The swing axis of a part positioner is driven by a 9 mm wide 2GT belt (2 mm pitch) from a 20-tooth motor pulley, which has flanges. We need the large pulley, for 6:1 and up to 2.4 N m at the shaft. It sits on a 20 mm shaft between a bearing's inner ring (27 mm outside) and a 32 mm locknut, 16 mm apart. The key is 4 mm wide and 10 mm long, stands 1.5 mm out of the shaft and is centred 7 mm from the bearing. A fixed housing, 52 mm across, ends level with the bearing's face. The pulley also carries a 6 mm hardened stop pin at radius 31, 90° counterclockwise from the key (seen from the locknut), which meets a fixed buffer 24 mm in front of the toothed body, and opposite it a sensor flag on two M2 screws at radii 27 and 33. It runs indoors, behind a cover; 300 a year.

Six times 20 teeth is 120 teeth, 75.9 mm across the tips. Stock with 2GT teeth already cut exists in aluminium 6061, so the pulley is sawn from it, turned true to its teeth, drilled and broached. That avoids any gear cutting.

The toothed body is 11 mm wide, 1 mm more than the belt on each side. It has no flanges, since the motor pulley guides the belt. A hub of 26 mm diameter fills the other 5 mm and keeps the body clear of the housing.

At 2.4 N m the key carries 240 N. On the key's 1.5 mm of height in the hub and 6 mm of straight length, that is 27 MPa. If the drive runs into a stop, the pin takes 2.4 / 0.031 = 77 N. It is pressed through the full 11 mm, with 3.2 mm of metal left to the tooth roots. Four 12 mm holes take out 13 g.

The part in CadQuery (millimetres):

```python
"""Swing pulley. z = 0 is the front of the toothed body, 5 mm from the bearing's face; z runs towards the locknut, and the key lies on +x."""

import math
import cadquery as cq

PITCH = {2: 0.4, 2.5: 0.45, 3: 0.5, 4: 0.7, 5: 0.8, 8: 1.25}  # ISO metric coarse
EDGE_BREAK = 0.3
PILOT_PLAY = 0.02  # added to the bore's diameter
PRESS = 0.03  # the interference of a press fit
BELT_PITCH = 2
BELT_LAND = 0.254
TOOTH_TIP_R, TOOTH_FLANK_R, TOOTH_ROOT_R = 0.555, 1, 0.15
TOOTH_OFFSET = 0.4  # a flank's centre lies on the land, so far beyond the tooth's middle
GROOVE_PLAY = 0.02  # all round the tooth
SWING_TEETH = (20, 120)
B6004 = (20, 42, 12)  # ISO 15: bore, outside, width
PULLEY_HUB_D, PULLEY_HUB_L, PULLEY_W = 26, 5, 11
PULLEY_HOLE_D, PULLEY_HOLE_R = 12, 23
KEY_B = 4
KEY_HUB = 1.8
STOP_PIN_D = 6
STOP_PIN_R = 31
STOP_PIN_HOLE = STOP_PIN_D - PRESS
FLAG_SCREWS, FLAG_THREAD = [(0, -27), (0, -33)], 5


def polar(radius, angles):
    return [(radius * math.cos(math.radians(a)), radius * math.sin(math.radians(a))) for a in angles]


def drill(points, d, depth):
    """Cutters for holes that start at z = 0 and run up."""
    return cq.Workplane("XY").pushPoints(points).circle(d / 2).extrude(depth)


def pitch_radius(teeth):
    return teeth * BELT_PITCH / (2 * math.pi)


def tooth_points(play):
    """A 2GT tooth from land to land as (along, depth): the ends and middles of its five arcs."""
    flank, tip, span = TOOTH_FLANK_R + play, TOOTH_TIP_R + play, TOOTH_FLANK_R - TOOTH_TIP_R
    low, high = math.degrees(math.asin(TOOTH_ROOT_R / (flank + TOOTH_ROOT_R))), math.degrees(math.acos(TOOTH_OFFSET / span))
    foot = (flank + TOOTH_ROOT_R) * math.cos(math.radians(low)) - TOOTH_OFFSET
    root = [(foot + x, TOOTH_ROOT_R + y) for x, y in polar(TOOTH_ROOT_R, [270, 225 + low / 2])]
    side = root + [(x - TOOTH_OFFSET, y) for x, y in polar(flank, [low, (low + high) / 2, high])]
    return [(-along, depth) for along, depth in side] + [(0, span * math.sin(math.radians(high)) + tip)] + side[::-1]


def pulley_teeth(teeth):
    """A pulley's section across its axis, with a groove on +x."""
    radius = pitch_radius(teeth)
    tooth, edges = tooth_points(GROOVE_PLAY), []
    land = [(BELT_PITCH / 2, 0), (BELT_PITCH + tooth[0][0], 0)]
    for k in range(teeth):
        points = [
            cq.Vector(*polar(radius - BELT_LAND - depth, [math.degrees((k * BELT_PITCH + along) / radius)])[0])
            for along, depth in tooth + land
        ]
        for start, middle, end in zip(points[::2], points[1::2], points[2::2]):
            edges.append(cq.Edge.makeThreePointArc(start, middle, end))
    return cq.Wire.assembleEdges(edges)


def swing_pulley_blank():
    bore, hub, rim = (B6004[0] + PILOT_PLAY) / 2, PULLEY_HUB_D / 2, pitch_radius(SWING_TEETH[1])
    return (
        cq.Workplane("XZ")
        .moveTo(bore + EDGE_BREAK, -PULLEY_HUB_L)
        .lineTo(hub, -PULLEY_HUB_L)
        .lineTo(hub, -1)
        .tangentArcPoint((hub + 1, 0), relative=False)
        .lineTo(rim, 0)
        .lineTo(rim, PULLEY_W)
        .lineTo(bore + EDGE_BREAK, PULLEY_W)
        .lineTo(bore, PULLEY_W - EDGE_BREAK)
        .lineTo(bore, -PULLEY_HUB_L + EDGE_BREAK)
        .close()
        .revolve(360, (0, 0), (0, 1))
    )


PULLEY_HOLES = polar(PULLEY_HOLE_R, [45, 135, 225, 315])

teeth = (
    cq.Workplane(obj=pulley_teeth(SWING_TEETH[1]).moved(cq.Location((0, 0, -PULLEY_HUB_L))))
    .toPending()
    .extrude(PULLEY_HUB_L + PULLEY_W)
)
keyway = (
    cq.Workplane("XY", origin=(0, 0, -PULLEY_HUB_L))
    .box(B6004[0] / 2 + KEY_HUB, KEY_B, PULLEY_HUB_L + PULLEY_W, centered=(False, True, False))
)
stop_pin_mouth = cq.Solid.makeCone(
    STOP_PIN_HOLE / 2 + EDGE_BREAK, STOP_PIN_HOLE / 2, EDGE_BREAK, pnt=cq.Vector(0, STOP_PIN_R, 0)
)

pulley = (
    swing_pulley_blank()
    .intersect(teeth)
    .cut(keyway)
    .cut(drill(PULLEY_HOLES, PULLEY_HOLE_D, PULLEY_W))
    .cut(drill([(0, STOP_PIN_R)], STOP_PIN_HOLE, PULLEY_W))
    .cut(cq.Workplane(obj=stop_pin_mouth))
    # blind threads, drilled three pitches deeper
    .cut(drill(FLAG_SCREWS, 2, FLAG_THREAD))
    .cut(drill(FLAG_SCREWS, 2 - PITCH[2], FLAG_THREAD + 3 * PITCH[2]))
)

result = pulley
```
